We need the driven pulley for a mower's alternator. The engine runs at 2,800 rpm and has a pulley of 112 mm pitch diameter for an AX belt, 13 × 8 mm. The alternator should turn at 4,200 to 4,600 rpm and takes about 4 N m.

Its shaft points down. From a 20 mm shoulder a 15 mm seat runs for 21 mm, with a 5 × 5 × 16 mm key that stands 2 mm proud; an M12 thread and a flange nut follow. The middle of the engine pulley's groove is 11 mm below that shoulder. A belt cover leaves a radius of 45 mm round the shaft, with the alternator anywhere in its adjustment.

Dust and some water get in. The yearly number is 1,500.

The speed gives the diameter: 112 × 2,800/4,400 = 71 mm pitch. With 3.3 mm from pitch line to rim the pulley is 77.6 mm across, a radius of 38.8 mm within the 45 mm allowed.

The groove has to stand 11 mm from the shoulder, so I put it in the middle of a 22 mm width. That is also 1 mm longer than the shaft's seat, so the nut clamps the pulley and not the shaft. At this diameter ISO 4183 asks for a groove of 34°. It is 13 mm wide at the rim and 12 mm deep, so the belt wedges on its flanks and never touches the bottom.

The torque puts 4/0.0075 = 533 N on the key, or 533/(2 × 11) = 24 MPa. C45 takes that and resists wear from a dusty belt. The body is turned from bar, the 15 mm bore is chamfered at both mouths, and the keyway is broached. Zinc keeps off rust.

CAD program (OpenSCAD, mm):

```openscad
// Alternator pulley, about the middle of its groove; the shaft's shoulder lies at z = 11.

$fn = 180;
eps = 0.01;

LEAD_IN = 0.8;  // chamfer at the mouth of a seat
BELT_W = 13;
BELT_PITCH_H = 3.3;
BELT_ANGLE = 34;
DRIVEN_PULLEY_D = 71;
PULLEY_W = 22;
ALTERNATOR_SHAFT = 15;
SMALL_KEY = 5;

// DIN 6885 keyway toward +x.
module keyway(d, key, way, length) {
    translate([0, -key / 2, -length / 2 - eps])
        cube([d / 2 + way, key, length + 2 * eps]);
}

// A bore with both mouths chamfered.
module lead_in(d, z0, z1) {
    rotate_extrude()
        polygon([
            [0, z0 - eps],
            [d / 2 + LEAD_IN + eps, z0 - eps],
            [d / 2, z0 + LEAD_IN],
            [d / 2, z1 - LEAD_IN],
            [d / 2 + LEAD_IN + eps, z1 + eps],
            [0, z1 + eps]
        ]);
}

GROOVE_DEPTH = 12;

// Half the width of a V-groove, at a depth below the rim.
function groove_half(depth) = BELT_W / 2 - depth * tan(BELT_ANGLE / 2);

SMALL_KEY_WAY = 2.3;
pitch_d = DRIVEN_PULLEY_D;
bore = ALTERNATOR_SHAFT;
key = SMALL_KEY;
way = SMALL_KEY_WAY;

r = pitch_d / 2 + BELT_PITCH_H;
middle = PULLEY_W / 2;
half = [
    [r - GROOVE_DEPTH, groove_half(GROOVE_DEPTH)],
    [r, groove_half(0)],
    [r, middle - 1],
    [r - 1, middle],
    [0, middle]
];

difference() {
    rotate_extrude()
        polygon(concat(
            half,
            [for (i = [len(half) - 1 : -1 : 0]) [half[i][0], -half[i][1]]]
        ));
    lead_in(bore, -middle, middle);
    keyway(bore, key, way, PULLEY_W);
}
```
